A compressed-air filter and regulator must sit behind the face of a cabinet's 2 mm steel side panel, where passers-by can't knock it but an operator can still turn its knob and drain it. The panel's opening is 146 x 262 mm; from its centre, the 650 g unit's port line lies 61 mm up, its two 17 mm fittings pass backward at x −52 and +54, and its two M4 screws stand at x −20 and +4, 34 mm above the port line. The unit projects 58 mm from its mounting face and its bowl hangs 101 mm below the port line, there is 130 mm of depth behind the panel, and the yearly need is 300.

The job is a shallow box with a mounting face at the back. I cut it from 2 mm DC01 sheet by laser and fold four walls up from the floor. The corners are relieved, so the folds don't collide and no deep-drawing tool is needed.

Inside it measures 146 x 262 mm like the opening, and the rims are welded to the panel's back.

The depth is 80 mm. The unit stands 58 mm proud of the floor, so 22 mm remain between it and the panel's back. Below the bowl there are 131 − 40 = 91 mm for a hand at the drain.

The fittings get 20 mm holes, 1.5 mm clear all round, so the screws alone locate the unit. Those pass through two 4.5 mm holes.

CAD program (build123d, mm):

```python
"""Lower recess."""

from build123d import *

SHEET = 2
AIR_W = 146
AIR_DEPTH = 80
TRAY_RELIEF = 1
LOWER_RECESS = (515, 262)
AIR_UNIT_Z, AIR_PORTS, AIR_SCREWS = (576, 811), (-52, 54), ((-20, 34), (4, 34))
CLEAR = {3: 3.4, 4: 4.5, 5: 5.5, 6: 6.6, 8: 9, 10: 11, 12: 13.5}
CUT = Mode.SUBTRACT


def rod(d, z0, z1, places=(Location(),), mode=Mode.ADD):
    with Locations(*[p * Pos(0, 0, (z0 + z1) / 2) for p in places]):
        Cylinder(d / 2, abs(z1 - z0), mode=mode)


def holes(d, depth, places=(Location(),)):
    """Plain holes that go in against each place's z."""
    rod(d, -depth, 0, places, CUT)


def tray(width, height, depth):
    """Four walls folded up from a floor whose inner face is z = 0; the sizes are inner ones, and the corners are relieved."""
    for plane, across, along in ((Plane.XZ, width, height), (Plane.YZ, height, width)):
        with BuildSketch(plane) as channel:
            with Locations((0, depth)):
                RectangleRounded(across + 2 * SHEET, 2 * (depth + SHEET), 2 * SHEET)
                RectangleRounded(across, 2 * depth, SHEET, mode=CUT)
                Rectangle(2 * across, 2 * depth, align=(Align.CENTER, Align.MIN), mode=CUT)
        extrude(channel.sketch, along / 2 - SHEET - TRAY_RELIEF, both=True)


recess = LOWER_RECESS
unit_z = AIR_UNIT_Z[0]

centre, height = recess
with BuildPart() as box:
    tray(AIR_W, height, AIR_DEPTH)
    holes(20, SHEET, [Pos(x, unit_z - centre) for x in AIR_PORTS])
    holes(CLEAR[4], SHEET, [Pos(x, unit_z - centre + y) for x, y in AIR_SCREWS])

result = box.part
```
